This shaft turns the gear that rolls the robot's wrist. It runs the length of an aluminium forearm, at up to 5,700 rpm and 1.2 N m, and a second shaft of 18 mm diameter turns inside it.

All lengths run forward from the rear face of the rear bearing. That bearing is 25 x 47 x 12 and alone locates the shaft. Behind it sits a toothed pulley, 23 long, with a 25 mm bore and a 2 mm keyway. In front, the gear's socket is 25 in bore, also with a 2 mm keyway, and reaches from 458 to 472. It must not be pushed lengthwise when the arm warms from 5 to 45 °C. The narrowest bore on the way is 32. The shaft goes in from behind. 1,500 a year.

Between an 18 mm shaft inside and a 32 mm bore outside, a tube of 28 by 20 leaves 1 mm within and 2 mm without. It also settles the whirl: over 459 mm such a tube would whirl near 20,000 rpm, far above 5,700.

I start from 42CrMo4 tube and turn a 25 mm journal on each end, then mill the keyseats and a flat for the pulley's set screw. The rear journal is 35 long, for pulley and bearing, and its shoulder rests on the bearing.

The front journal only slides in the gear's socket. Its shoulder stops 1 mm before the socket's mouth, and its end 1 mm before the socket's floor. Aluminium outgrows steel by 0.2 mm here (0.46 m x 11 x 10⁻⁶ x 40), so the rest covers tolerances.

The journals' wall is 2.5 mm, so the keyseats are only 1.2 deep.

The part in build123d (millimetres):

```python
"""A4 shaft, along z, its front end up. The rear face of the rear bearing, from which the brief measures, is at z = -92."""

import math
from typing import NamedTuple
from build123d import *

ARM_OFFSET = 155
ORIGIN = (0, 0, 0)
ARM_LINE = (0, 0, ARM_OFFSET)  # in the arm
FLOOR = Location()
PRESS = 0.01  # off the diameter of a seat whose bearing is pressed against a shoulder with retaining compound; journals are k5, drawn at their nominal size
DRILL_POINT = 140
PITCH = {3: 0.5, 4: 0.7, 5: 0.8, 6: 1, 8: 1.25, 10: 1.5, 12: 1.75, 14: 1.5, 16: 1.5, 20: 1.5, 50: 1.5}
BEARINGS = {  # bore, outside, width, inner ring's outside
    "MR117": (7, 11, 3, 8.2), 607: (7, 19, 6, 10.6), 686: (6, 13, 5, 8.2), 688: (8, 16, 5, 10.6),
    6803: (17, 26, 5, 19.9), 6805: (25, 37, 7, 28.8), 6005: (25, 47, 12, 32),
}
WAY = {"+X": Vector(1, 0, 0), "-X": Vector(-1, 0, 0), "+Y": Vector(0, 1, 0), "-Y": Vector(0, -1, 0), "+Z": Vector(0, 0, 1), "-Z": Vector(0, 0, -1)}
CUT = Mode.SUBTRACT


def spot(axis, level, u=0, v=0, centre=ORIGIN):
    """A point at a level along an axis; u and v are the other two coordinates, in the order x, y, z."""
    return Vector(centre) + Vector({"X": (level, u, v), "Y": (u, level, v), "Z": (u, v, level)}[axis[-1]])


def polar(radius, angle, centre=(0, 0)):
    return centre[0] + radius * math.cos(math.radians(angle)), centre[1] + radius * math.sin(math.radians(angle))


def facing(side, level, u=0, v=0, centre=ORIGIN, spin=0):
    """The place of a piece whose z points to that side."""
    across = WAY["+Y" if side[1] == "X" else "+X"]
    return Location(Plane(spot(side, level, u, v, centre), across, WAY[side])) * Rot(0, 0, spin)


class Holes(NamedTuple):
    """Holes of one size in a face that looks to one side. A tapped hole's d and depth are its thread's."""
    side: str
    level: float
    places: list
    d: float
    depth: float
    tapped: bool = False
    through: bool = False
    sunk: tuple = ()  # counterbore: diameter, depth
    reamed: bool = False
    proud: float = 0  # how far a curved face may stand above the level
    frame: Location = FLOOR  # turns a slanted hole into its place
    point: float = DRILL_POINT

    @property
    def drill(self):
        return self.d - PITCH[self.d] if self.tapped else self.d

    @property
    def drilled(self):
        return self.depth + (1 if self.through else 3 * PITCH[self.d] if self.tapped else 0)

    def seats(self, height=0):
        """Where the screws stand, with their heads this far above the face."""
        return [self.frame * facing(self.side, self.level, *p) * Pos(0, 0, height) for p in self.places]


def tapped(side, level, places, size, depth, **more):
    return Holes(side, level, places, size, depth, tapped=True, **more)


class Seat(NamedTuple):
    """A machined bore, from its mouth to its floor, with a lead-in."""
    side: str
    d: float
    mouth: float
    floor: float
    centre: tuple = ORIGIN
    lead: float = 0.5


class Round(NamedTuple):
    """A turned piece along z: outside and inside as (diameter, z) or (diameter, z, chamfer), z rising."""
    outside: list
    inside: list = []

    def section(self):
        inside = self.inside or [(0, self.outside[0][1]), (0, self.outside[-1][1])]
        return broken([*self.outside, *inside[::-1]])


def broken(corners):
    """A closed section as (radius, z), with its chamfers."""
    points, out = [Vector(c[0] / 2, c[1]) for c in corners], []
    for k, (corner, p) in enumerate(zip(corners, points)):
        beside = points[k - 1], points[(k + 1) % len(points)]
        out += [p + (q - p).normalized() * corner[2] for q in beside] if len(corner) > 2 else [p]
    return [(p.X, p.Y) for p in out]


def outline(corners, radius=0):
    face = Face(Wire.make_polygon(corners))
    face = face if face.normal_at().Z > 0 else Face(Wire.make_polygon(corners[::-1]))
    return face.fillet_2d(radius, face.vertices()) if radius else face


def oblong(u0, u1, v0, v1, radius=0):
    return outline([(u0, v0), (u1, v0), (u1, v1), (u0, v1)], radius)


def slot(start, end, width):
    with BuildSketch(mode=Mode.PRIVATE) as sketch:
        SlotCenterPoint((Vector(start) + Vector(end)) / 2, end, width)
    return sketch.sketch.face()


def level_plane(axis, level):
    return {"X": Plane.YZ.offset(level), "Y": Plane.XZ.offset(-level), "Z": Plane.XY.offset(level)}[axis[-1]]


def prism(sketch, axis, start, end, taper=0, mode=Mode.ADD):
    return extrude(level_plane(axis, start) * sketch, abs(end - start), dir=spot(axis, end - start).normalized(), mode=mode) if not taper else drafted(sketch, axis, start, end, taper, mode)


def drafted(sketch, axis, start, end, taper, mode):
    face = (level_plane(axis, start) * sketch).face()
    return extrude(face if face.normal_at().dot(spot(axis, end - start)) > 0 else -face, abs(end - start), taper=taper, mode=mode)


def turned(section, axis="Z", centre=ORIGIN, mode=Mode.ADD):
    """Revolves corners (radius, level) or (radius, level, fillet) about an axis."""
    corners = [spot(axis, level, radius, 0, centre) for radius, level, *_ in section]
    face = Face(Wire.make_polygon(corners))
    for corner, (_, _, *blend) in zip(corners, section):
        if blend:
            face = face.fillet_2d(*blend, face.vertices().sort_by_distance(corner)[:1])
    return revolve(face, Axis(centre, spot(axis, 1)), mode=mode)


KEY, KEYSEAT, KEYWAY = (8, 2), 1.2, 0.9  # DIN 6885 A, 2 x 2 x 8, which the thin tubes also take; its depth in shaft and hub
FLAT_DEPTH, FLAT_LENGTH = 0.5, 6


class Hub(NamedTuple):
    """The place of a hub on a shaft: a key drives it, and a set screw on a flat holds it along the shaft."""
    key: float
    flat: float
    key_side: str = "+X"
    flat_side: str = "+Y"

    def key_place(self, journal):
        return facing(self.key_side, journal / 2 - KEYSEAT, 0, self.key)


def key_outline(z=0):
    run = (KEY[0] - KEY[1]) / 2
    return slot((0, z - run), (0, z + run), KEY[1])


def hub_seats(journal, *hubs):
    for hub in hubs:
        prism(key_outline(hub.key), hub.key_side, journal / 2 - KEYSEAT, journal, mode=CUT)
        if hub.flat:
            prism(oblong(-journal, journal, hub.flat - FLAT_LENGTH / 2, hub.flat + FLAT_LENGTH / 2), hub.flat_side, journal / 2 - FLAT_DEPTH, journal, mode=CUT)


BULKHEAD = (-92, -74)
A4_BEARING_SEAT = Seat("-X", BEARINGS[6005][1] - PRESS, BULKHEAD[0], BULKHEAD[0] + BEARINGS[6005][2], ARM_LINE)
A4_HUB = (366, 380)  # the wave generator's socket for its shaft
A4_FLOAT = 1  # the rear bearing alone locates the shaft: its front end slides on a greased key, with this much room to grow
BELT_PITCH = 3
PITCH_LINE = 0.2
AT3_FLOOR, AT3_DEPTH, AT3_FLANK = 1.55, 1, 25  # the AT3 groove with reduced backlash: the belt's tooth, 1.5 at its tip and 1.1 high, bears on the floor and keeps the cords off the crests


class Pulley(NamedTuple):
    """Teeth from z = 0 to its width, then a hub and a nose that bears on a bearing's inner ring."""
    teeth: int
    bore: float
    width: float
    hub: tuple  # diameter, length
    nose: tuple = (0, 0)  # diameter, length
    keyway: tuple = (KEY[1], KEYWAY)  # width, depth
    bearing: int = 0  # seated in the hub's end
    flanged: bool = False

    @property
    def radius(self):
        return self.teeth * BELT_PITCH / (2 * math.pi) - PITCH_LINE

    @property
    def length(self):
        return self.width + self.hub[1] + self.nose[1]

    def grooves(self):
        """The AT3 profile, with a crest on the x axis."""
        floor = [(self.radius - AT3_DEPTH, s * AT3_FLOOR / 2) for s in (1, -1)]
        gap = outline([*floor, polar(1.2 * AT3_DEPTH, -AT3_FLANK, floor[1]), polar(1.2 * AT3_DEPTH, AT3_FLANK, floor[0])])
        return Sketch([Rot(0, 0, (k + 0.5) * 360 / self.teeth) * gap for k in range(self.teeth)])

    def seat(self, start=0, way=1):
        return Hub(start + way * (self.width - 1), start + way * (self.width + 5), *("+X", "+Y")[::way])

    def set_screw(self):
        return tapped("+Y", self.hub[0] / 2, [(0, self.seat().flat)], 4, (self.hub[0] - self.bore) / 2, through=True)

    def blank(self):
        tip, top = 2 * self.radius, self.width + self.hub[1]
        outside = [(tip, 0, 0.3), (tip, self.width, 0.3), (self.hub[0], self.width), (self.hub[0], top, 0.3)]
        outside += [(self.nose[0], top), (self.nose[0], self.length)] if self.nose[1] else []
        if self.bearing:
            _, seat, width, _ = BEARINGS[self.bearing]
            return Round(outside, [(self.bore, 0, 0.3), (self.bore, top - width), (seat - PRESS, top - width), (seat - PRESS, top, 0.3)])
        return Round(outside, [(self.bore, 0, 0.3), (self.bore, self.length, 0.3)])


A4_PULLEY = Pulley(40, 25, 12, (33, 10), nose=(31, 1))
A4_PULLEY_X = BULKHEAD[0] - A4_PULLEY.length


def drive_tube(stock, hollow, journal, start, rear_shoulder, front_shoulder, end):
    outside = [(journal, start, 0.5), (journal, rear_shoulder), (stock, rear_shoulder), (stock, front_shoulder), (journal, front_shoulder), (journal, end, 0.5)]
    return Round(outside, [(hollow, start), (hollow, end)])


A4_SHAFT = drive_tube(28, 20, 25, A4_PULLEY_X, A4_BEARING_SEAT.floor, *(x - A4_FLOAT for x in A4_HUB))
A4_HUBS = [A4_PULLEY.seat(A4_PULLEY_X), Hub(sum(A4_HUB) / 2 - A4_FLOAT, 0)]
shaft = A4_SHAFT
hubs = A4_HUBS

with BuildPart() as part:
    turned(shaft.section())
    hub_seats(shaft.outside[-1][0], *hubs)

result = part.part
```
